Grass is cut by small blades that swing freely on a robotic mower's two discs, six on each, or 360,000 a year without spares. Each turns on a screw with a 6 mm shoulder, 1.3 mm high under an 11 mm head, at 68 mm radius on a disc of 77.5 mm radius that runs at 2,800 rpm in either direction. The disc centres lie 187 mm apart and 170 mm apart across the mower; the two cutting circles must overlap in width and never touch, and neighbouring blades must not meet when they fold back from a stone.

The tip radius has to lie between 85 mm, for overlap, and 93.5 mm, where the circles would touch. I put the tip 21.5 mm from the pivot, so the corners of an 18 mm wide blade run at 90 mm. The circles overlap by 10 mm and clear each other by 7 mm, and still by 4 mm if a corner on each disc swings straight out.

The blade is a plain rectangle, 35 x 18 x 0.6 mm. Its farthest corner is 23.3 mm from the pivot, and the pivots are 68 mm apart, so two folded blades can't meet. The 6.3 mm hole and the thin sheet leave it loose on its shoulder, free to swing.

Both long edges are ground to a 2 mm bevel, because the disc turns both ways. At 2.5 g the blade pulls on its screw with only about 15 N at full speed.

Stainless 420 can be hardened to hold an edge and still resists wet grass. At this volume it is blanked and pierced in one stroke, hardened to 52 HRC and then ground.

The model, in CadQuery:

```python
"""Blade. Both long edges cut, for either way of turning."""

import cadquery as cq

BLADE, BLADE_HOLE, BLADE_TIP = (35, 18, 0.6), 6.3, 21.5

BEVEL = 2

long, wide, t = BLADE
blade = (
    cq.Workplane("YZ")
    .workplane(offset=BLADE_TIP - long)
    .polyline([(-wide / 2, 0), (wide / 2, 0), (wide / 2 - BEVEL, t), (BEVEL - wide / 2, t)])
    .close()
    .extrude(long)
    .cut(cq.Workplane("XY").workplane(offset=-1).circle(BLADE_HOLE / 2).extrude(3))
)

result = blade
```
